- A small drone lands on the ends of its four motor holders. This piece touches the ground first at each.
- The holder's floor is 0.7 mm thick, with a 3.3 mm hole on the motor's axis. Above the floor the holder is 7.25 mm wide inside.
- The motor's flat end, 7 mm across, comes to rest 0.7 mm above that floor. It is pushed in from above, after this piece.
- Two motor leads leave sideways just above the motor's end and must stay free.
- Hard landing: 5 N upward on one foot. The holder's own rim should take over before the motor is pushed out of its seat.
- It must not fall out in use, and needs no adhesive.
- 400,000 a year, on floors, tables and dry ground.

Soft contact and a cheap drop-in fit suggest a thermoplastic elastomer, moulded as a stepped plug.

The stem is 3.2 mm across, 0.05 mm clear of the hole all round, and 1.0 mm long. It passes the 0.7 mm floor and stands 0.3 mm proud. That is the whole working stroke: after 0.3 mm the holder's rim lands and carries the rest. Until then the motor's press fit takes all of the load. Taken as free columns, stem and flange need 0.3 × E / (1.0/8.0 + 0.7/15.2) = 1.75 × E to give 0.3 mm: 3 N at 40 Shore A (E about 1.7 MPa), 6.3 N at 60 Shore A (about 3.6 MPa), and more in the hole, which the stem soon fills as it swells. So the press fit can see the whole 5 N. Mould the plug at 40 Shore A, and before the grade is fixed press a fitted holder down on a plate: its rim must land before the motor moves.

A flange, 4.4 mm across, cannot pass the hole. At 0.7 mm thick it just fills the space under the motor, which keeps the plug in place without glue and passes the first shock to the can's end face. It stays well inside the 7.25 mm bore. The lower edge is rounded by 0.35 mm, so it enters the hole easily and doesn't catch on carpet.

CAD program (build123d, mm):

```python
"""Landing buffer. Z = 0 is its lower end, on the ground; the top of the holder's floor is at POD_FLOOR_Z."""

from build123d import *

MOTOR_Z = 1.7
POD_FLOOR_Z = 1.0
BUFFER_D, BUFFER_FLANGE_D = 3.2, 4.4
ON_FLOOR = (Align.CENTER, Align.CENTER, Align.MIN)

# The landing buffer under a motor
with BuildPart() as buffer:
    Cylinder(BUFFER_D / 2, POD_FLOOR_Z, align=ON_FLOOR)
    fillet(buffer.edges().sort_by(Axis.Z)[0], 0.35)
    with Locations((0, 0, POD_FLOOR_Z)):
        Cylinder(BUFFER_FLANGE_D / 2, MOTOR_Z - POD_FLOOR_Z, align=ON_FLOOR)

result = buffer.part
```
